This is the half of a duct fan's casing that carries everything: motor bracket, wiring box and guide vanes. Datum: z runs rearward along the axis from the fan's front edge.

- The front half's band, 310.5 mm inside, covers z 107.5 to 124. Keep to a sliding fit.
- Inside, eight bracket feet stand at z 116.5, their flat faces 153.8 mm from the axis. Four take M5 screws, 19.5° either side of top and bottom; four take M4, at 9°.
- The bracket reaches back to z 154, within 120 mm of the axis.
- Six guide vanes are welded to the rear wall, each by a flat tab of 36 × 16 mm centred at radius 115.
- Two wires leave at z 143, at the top and 8° to one side, through grommets that need 10 mm holes.
- Rear end: male spigot, 159 mm outside, at least 25 mm straight, ending before z 250.

The motor can push with 250 N in transport. Make 30,000 a year, without paint.

Galvanised steel, 0.76 mm thick and of a deep-drawing grade, is drawn, pierced and trimmed. It takes spot welds and needs no paint.

The rim is 309.9 mm outside, which leaves 0.3 mm a side in the band. It starts at z 107.5 and runs straight past the screw row, so the bracket's feet bear on a cylinder. Behind z 126 the wall closes in at 15°, then turns through a 20 mm radius into a rear wall sloping at 16°. That wall is a plain cone, so a flat tab lies on it with only a small hollow beneath. Another 20 mm radius leads into the spigot, which is straight for the last 32 mm and ends at z 226.

Screw holes are 6 mm for M5 and 5 mm for M4, to take up the tolerance between shell and bracket. In transport, 250 N over eight screws is about 31 N each.

The part in OpenSCAD (millimetres):

```openscad
// Outlet shell.

$fn = 96;

SHEET = 0.76;
SPIGOT_R = 159 / 2;  // male end for 160 round duct, EN 1506: 32 straight
LENGTH = 226;
BAND_R = 156;
RIM_R = BAND_R - SHEET - 0.3;
RIM_FROM = 107.5;
CONE_FROM = 126;
CONE_TO = 160;
CONE_ANGLE = 15;
NECK_Z = 179;
KNEE_R = RIM_R - (CONE_TO - CONE_FROM) * tan(CONE_ANGLE);
OUTLET = [
    [RIM_R, RIM_FROM],
    [RIM_R, CONE_FROM, 12],
    [KNEE_R, CONE_TO, 20],
    [SPIGOT_R, NECK_Z, 20],
    [SPIGOT_R, LENGTH]
];
// through both shells, left and right of top and bottom
SCREW_Z = 116.5;
RIM_ANGLE = 19.5;
RIM_SCREW = 5;
FOOT_ANGLE = 9;
FOOT_SCREW = 4;
GROMMET_Z = 143;
GROMMET_HOLE = 10;
EARTH_ANGLE = 8;
GROMMET_R = RIM_R - (GROMMET_Z - CONE_FROM) * tan(CONE_ANGLE);

BEND_STEPS = 24;

function unit(v) = v / norm(v);

// Arc that rounds the corner at row, moved inwards by inset.
function bend(before, row, after, inset) =
    let (
        corner = [row.x, row.y],
        u = unit([before.x, before.y] - corner),
        v = unit([after.x, after.y] - corner),
        half = acos(u * v) / 2,
        bisector = unit(u + v),
        centre = corner + bisector * (row[2] / sin(half)),
        // the inner bend is tighter where the centre lies inside the shell
        radius = bisector.x < 0 ? row[2] - inset : row[2] + inset,
        middle = atan2(-bisector.y, -bisector.x),
        sweep = sign(cross(-u, v)) * (90 - half)
    )
    [
        for (i = [0 : BEND_STEPS])
            let (a = middle + sweep * (2 * i / BEND_STEPS - 1))
            centre + radius * [cos(a), sin(a)]
    ];

// Open line through rows with rounded corners, moved inwards by inset.
function outline(rows, inset = 0) =
    let (last = len(rows) - 1)
    [
        [rows[0].x - inset, rows[0].y],
        for (i = [1 : last - 1])
            each bend(rows[i - 1], rows[i], rows[i + 1], inset),
        [rows[last].x - inset, rows[last].y]
    ];

function reversed(points) = [for (i = [len(points) - 1 : -1 : 0]) points[i]];

// A half section through rows: a skin of thickness wall on the inside of the open line.
module section(rows, wall) {
    polygon(concat(outline(rows), reversed(outline(rows, wall))));
}

module screw_holes(r, angle, d) {
    for (a = [90 - angle, 90 + angle, 270 - angle, 270 + angle])
        rotate([0, 0, a])
            translate([r, 0, SCREW_Z])
                rotate([0, 90, 0])
                    cylinder(d = d, h = 10, center = true);
}

module grommet() {
    translate([0, GROMMET_R, GROMMET_Z])
        rotate([CONE_ANGLE - 90, 0, 0])
            cylinder(d = GROMMET_HOLE, h = 10, center = true);
}

difference() {
    rotate_extrude($fn = 360)
        section(OUTLET, SHEET);

    screw_holes(BAND_R, RIM_ANGLE, RIM_SCREW + 1);
    screw_holes(RIM_R, FOOT_ANGLE, FOOT_SCREW + 1);

    for (a = [0, EARTH_ANGLE])
        rotate([0, 0, a])
            grommet();
}
```
